Two tubes a year hold up the front equipment bar of a submersible, one on each side. Take the bar's corner as datum: there this tube meets another, 75 mm outside, whose centre line turns through 79°. From the corner it runs to the centre of a solid 120 mm ball, 105 mm inboard, 1,200 mm aft and 215 mm lower, and is welded at both ends. A camera head near the corner weighs 0.9 kN when the craft is hoisted in a swell. The sea presses with 9.1 MPa.

The tube is a cantilever from the ball: 0.9 kN x 1.2 m = 1.1 kN m. To match its neighbour at the corner it is 75 mm outside, and with an 8 mm wall the bending stress is 42 MPa in 6061-T6. Sealed by its welds, it also stands the sea, at 43 MPa round the wall.

The two ends differ. The front is sawn 39.5° off square, half of the 79° turn, so the corner closes as a true mitre. The rear is sawn square, since the edge of its 59 mm bore seats evenly on the ball, 52 mm short of its centre. That leaves about 1,171 mm on the centre line. A tube has no hand, so the same piece turned over fits the other side.

CAD program (OpenSCAD, mm):

```openscad
// Bar side.

$fn = 96;

ROOT_GAP = 0.1;  // left where a weld runs along a curved face
BAR_BALL = 120;
BAR_TUBE = [75, 8];  // diameter, wall
BAR_Z = 2815;
BAR_APEX = -1890;
BAR_CENTRE = 100;
BAR_CORNER = [1170, -1580];
BAR_KNEE = [1065, -380, 2600];

CORNER = [BAR_CORNER[0], BAR_CORNER[1], BAR_Z];
CENTRE = [BAR_CENTRE, BAR_APEX, BAR_Z];

function unit(v) = v / norm(v);

// Where a square-cut tube starts whose bore sits on a ball node, from the ball's centre.
function leaving(ball, tube) =
    sqrt(pow(ball / 2, 2) - pow(tube[0] / 2 - tube[1], 2)) + ROOT_GAP;

// The tilt of the mitre between two tubes that meet at a corner: half the turn.
function mitre(a, corner, b) = acos(unit(corner - a) * unit(b - corner)) / 2;

module pipe(diameter, wall) {
    difference() {
        circle(d = diameter);
        circle(d = diameter - 2 * wall);
    }
}

// A sawn length along z, square at the top; the mitre at the origin is lowest toward +x.
module member(tube, length, tilt) {
    diameter = tube[0];
    difference() {
        translate([0, 0, -diameter])
            linear_extrude(length + diameter)
                pipe(diameter, tube[1]);
        rotate([0, tilt, 0])
            translate([0, 0, -1.5 * diameter])
                cube(3 * diameter * [1, 1, 0.5] + [0, 0, 1.5 * diameter] - [0, 0, 1.5 * diameter], center = true);
        rotate([0, tilt, 0])
            translate([-1.5 * diameter, -1.5 * diameter, -3 * diameter])
                cube(3 * diameter);
    }
}

member(
    BAR_TUBE,
    norm(BAR_KNEE - CORNER) - leaving(BAR_BALL, BAR_TUBE),
    mitre(CENTRE, CORNER, BAR_KNEE)
);
```
